This bolt holds a bait hopper shut on a boat's deck. A servo crank draws it forward. Pressing the hopper down by hand must relatch it without power. The datum is the deck surface on the centreline, abreast of the crank's axis.

- Hopper rim: 2 mm thick, top 12.1 mm high, front face 12.1 mm aft. It lifts with 10 N. The hopper swings about an axis 185 mm aft and 15.8 mm below the datum; its front wall runs 47 mm down from the rim.
- Cover: guides 23.5 mm apart at the roof, roof 8.5 mm high, aft stop 7.3 mm aft, an upward slot 8.7 mm wide at the roof, open aft and ending 5.2 mm forward.
- Crank: axis 2.5 mm to port; a 2.9 mm pin on a 3 mm radius, from 2.5 to 6.5 mm high, swings from 45° aft to 45° forward of athwartships. Its 11 mm disc is 2.5 mm high.
- Spring: 3.6 mm outside, 14.5 mm free, 4.8 mm high, its far end 13.4 mm forward; 1.6 N at rest. A rib on the deck, 1.6 mm wide and 2.8 mm high, keeps it up from 6.5 to 12.9 mm forward.
- Hopper, cover and deck are ABS; the crank is acetal.
- Rain and grit; no grease.
- 20,000 a year.

Acetal slides dry on other plastics, and a shape like this is moulded in one piece. Against the acetal crank it wears faster, but the pin, which turns with the crank, rubs along its wall by only about 2.4 mm at each draw.

A flat plate, 23 mm wide and 1.5 mm thick, runs under the cover's roof with 0.2 mm to spare. Side runners reach almost to the deck and stop it tipping when the hopper lifts the nose.

The head rises through the slot. Its nose reaches 14.9 mm aft, so it overlaps the rim by 2.8 mm. The descending hopper's front wall pushes the nose's end, and so the bolt, forward; once the rim is past, the spring snaps it back. The top is a curved ramp, a lead-in in case the hopper's floor, which passes about 0.3 mm short of it, stands too far forward.

The crank pin pushes a wall 0.4 mm aft of the datum. After 0.25 mm of slack the pin moves the bolt 4.0 mm, which frees the rim by 1.2 mm. The pin is not attached, so the bolt can move forward alone for relatching. The spring sits in a channel in front of the same wall. The head is cored from below to about 1.7 mm walls, to avoid sinks; only the ramp is thicker, up to about 2.8 mm at the nose, where a slight sink may show.

CAD program (CadQuery, mm):

```python
"""Latch bolt."""

from math import radians, sin, tan
import cadquery as cq

TOP_Z = 148.5
HINGE_Z = 132.7
HOPPER_RIM_FRONT = 27.9
BOLT_HALF, BOLT_AFT, BOLT_FRONT, BOLT_UNDER, BOLT_TOP = 11.5, -7.28, 8.5, 6.8, 8.3
NOSE_HALF = 4
NOSE_TIP = -14.8
NOSE_TOP = 21
HEAD_FRONT = 0.5
NOSE_Z = HINGE_Z + HOPPER_RIM_FRONT + 0.06 - TOP_Z
CRANK_R = 3
CRANK_PIN = 3
CRANK_SWING = 90
CRANK_LASH = 0.2
BOLT_PUSH = CRANK_PIN / 2 + CRANK_LASH - CRANK_R * sin(radians(CRANK_SWING / 2))
SPRING_SEAT = BOLT_PUSH + 1.6
LATCH_SPRING_D = 3.6
LATCH_SPRING_Z = 4.8


def pad(x, y, width, length, root, tip, draft):
    """Rectangular block that narrows from root to tip."""
    narrowing = 2 * abs(tip - root) * tan(radians(draft))
    return (
        cq.Workplane("XY", origin=(x, y, root))
        .rect(width, length)
        .workplane(offset=tip - root)
        .rect(width - narrowing, length - narrowing)
        .loft()
    )


def bolt_head(inset=0):
    """The ramped head, with a nose that lies over the hopper's rim."""
    tip, top, front = (NOSE_TIP + 1.6 * inset, NOSE_Z + 1.6 - 0.5 * inset), (-3.5, NOSE_TOP - inset), HEAD_FRONT - inset
    under = [(tip[0] - 0.1, NOSE_Z), (BOLT_AFT - 0.3, NOSE_Z), (BOLT_AFT - 0.2, BOLT_UNDER)] if inset == 0 else [(tip[0] - 0.3, 2)]
    head = (
        cq.Workplane("YZ")
        .moveTo(*tip)
        .radiusArc(top, 16)
        .radiusArc((front - 0.3, NOSE_TOP - 2.5 - 0.7 * inset), 4 - inset)
        .polyline([(front, under[-1][1]), *reversed(under)], includeCurrent=True)
        .close()
        .extrude(NOSE_HALF, both=True)
    )
    sides = (
        cq.Workplane("XY", origin=(0, -5, 2))
        .rect(2 * (NOSE_HALF - inset) + 0.2, 30)
        .extrude(NOSE_TOP - 1, taper=1)
    )
    return head.intersect(sides)


def make_latch_bolt():
    middle, length, lowest = (BOLT_AFT + BOLT_FRONT) / 2, BOLT_FRONT - BOLT_AFT, LATCH_SPRING_Z - LATCH_SPRING_D / 2
    plate = (
        cq.Workplane("XY", origin=(0, middle, BOLT_UNDER))
        .rect(2 * BOLT_HALF, length)
        .extrude(BOLT_TOP - BOLT_UNDER)
    )
    side = pad(BOLT_HALF - 0.85, middle, 1.7, length, BOLT_UNDER, 0.2, 1)
    bolt = plate.union(side).union(side.mirror("YZ")).union(bolt_head()).cut(bolt_head(1.7))
    # Channel for the spring; the crank's pin pushes on its end wall, and is free to stay behind
    channel = pad(0, (BOLT_PUSH + BOLT_FRONT) / 2, LATCH_SPRING_D + 3.4, BOLT_FRONT - BOLT_PUSH, BOLT_UNDER, lowest, 1)
    groove = (
        cq.Workplane("XY", origin=(0, SPRING_SEAT + 5, lowest))
        .rect(LATCH_SPRING_D + 0.6, 10)
        .extrude(BOLT_UNDER - lowest + 1, taper=0.75)
    )
    return bolt.union(channel.cut(groove))


result = make_latch_bolt()
```
